Design the gear on the motor that turns a robot's column. It drives a wheel of module 2 with 90 straight teeth at 20 degrees, on centres of 120 mm.

All lengths run from the motor's flange. The shaft is 24 mm across with an 8 mm key, has a shoulder at 5 mm, ends at 50 mm and has an M6 thread in its end. The wheel's teeth lie between 34 and 47 mm. The pocket round your gear is 76 mm across and 63 mm deep, and holds grease.

The motor gives 12 N m, 36 at peak, and reverses at every move. The shop hobs and hardens gears but can't grind their flanks. Yearly need: 1,500.

The centres fix the count: 120 mm at module 2 makes 120 teeth in all, so 30 are left for the pinion and the ratio is 3. At 36 N m the teeth carry 36 / 0.030 = 1.2 kN, in both directions. Case-hardened 16MnCr5 gives them a hard skin over a tough core.

The flanks stay as hobbed, so the teeth are cut 0.08 mm thin: 0.04 for running play, and 0.04 for what hardening may move a 60 mm gear. Only the bore is ground afterwards.

The teeth run from 29 to 50.5 mm and overlap the wheel by 5 and 3.5 mm, so the mesh needs no axial setting. The hub behind them is 42 mm across, below the 55 mm root, which lets the hob run out. The keyway goes right through and can be broached. The gear ends 0.5 mm beyond the shaft, so a washer under the M6 screw clamps it against the shoulder.

CAD program (CadQuery, mm):

```python
"""J1 pinion."""

from math import acos, cos, degrees, pi, radians, sin, tan
import cadquery as cq

LEAD_IN = 0.5
SHAFT, KEY = 24, 8
MODULE, PINION = 2, 30
BACKLASH = 0.04
CASE_WARP = 0.0007


def polar(radius, angle):
    return radius * cos(radians(angle)), radius * sin(radians(angle))


def flank(module, teeth, radius, backlash):
    """Half the angle that an involute tooth of 20 degrees covers at a radius."""
    base = module * teeth / 2 * cos(radians(20))
    roll = acos(min(base / radius, 1))
    return degrees((pi / 2 - backlash / module) / teeth + tan(radians(20)) - radians(20) - tan(roll) + roll)


def gear(sketch, module, teeth, backlash=BACKLASH):
    """The outline of a spur gear with a tooth on its x axis."""
    pitch = module * teeth / 2
    root, tip = pitch - 1.25 * module, pitch + module
    start = max(root, pitch * cos(radians(20)))
    radii = (start, (2 * start + tip) / 3, tip)
    half = flank(module, teeth, start, backlash)
    for k in range(teeth):
        angle = 360 / teeth * k
        rising, falling = ([polar(r, angle + way * flank(module, teeth, r, backlash)) for r in radii] for way in (-1, 1))
        foot = polar(root, angle - half)
        sketch = sketch.lineTo(*foot) if k else sketch.moveTo(*foot)
        sketch = (
            sketch.lineTo(*rising[0])
            .threePointArc(rising[1], rising[2])
            .lineTo(*falling[2])
            .threePointArc(falling[1], falling[0])
            .lineTo(*polar(root, angle + half))
        )
    return sketch.close()


KEY_DEPTH = 3.3  # DIN 6885: in the hub

BOTTOM, SHOULDER, TOP = 5, 29, 50.5
hub_r = 42 / 2
tip_r = MODULE * (PINION + 2) / 2
bore_r = SHAFT / 2
thinning = round(BACKLASH + CASE_WARP * MODULE * PINION, 2)

# The turned blank, with its edges chamfered
pinion = (
    cq.Workplane("XZ")
    .polyline([
        (bore_r + LEAD_IN, BOTTOM),
        (hub_r - LEAD_IN, BOTTOM),
        (hub_r, BOTTOM + LEAD_IN),
        (hub_r, SHOULDER),
        (tip_r - LEAD_IN, SHOULDER),
        (tip_r, SHOULDER + LEAD_IN),
        (tip_r, TOP - LEAD_IN),
        (tip_r - LEAD_IN, TOP),
        (bore_r + LEAD_IN, TOP),
        (bore_r, TOP - LEAD_IN),
        (bore_r, BOTTOM + LEAD_IN),
    ])
    .close()
    .revolve(360, (0, 0, 0), (0, 1, 0))
)

# The gaps between the teeth
gaps = gear(
    cq.Workplane("XY", origin=(0, 0, SHOULDER)).circle(tip_r + 1),
    MODULE, PINION, thinning,
).extrude(TOP - SHOULDER)
pinion = pinion.cut(gaps)

# The keyway
keyway = (
    cq.Workplane("XY", origin=(0, 0, BOTTOM))
    .box(bore_r + KEY_DEPTH, KEY, TOP - BOTTOM, centered=(False, True, False))
)
pinion = pinion.cut(keyway)

result = pinion
```
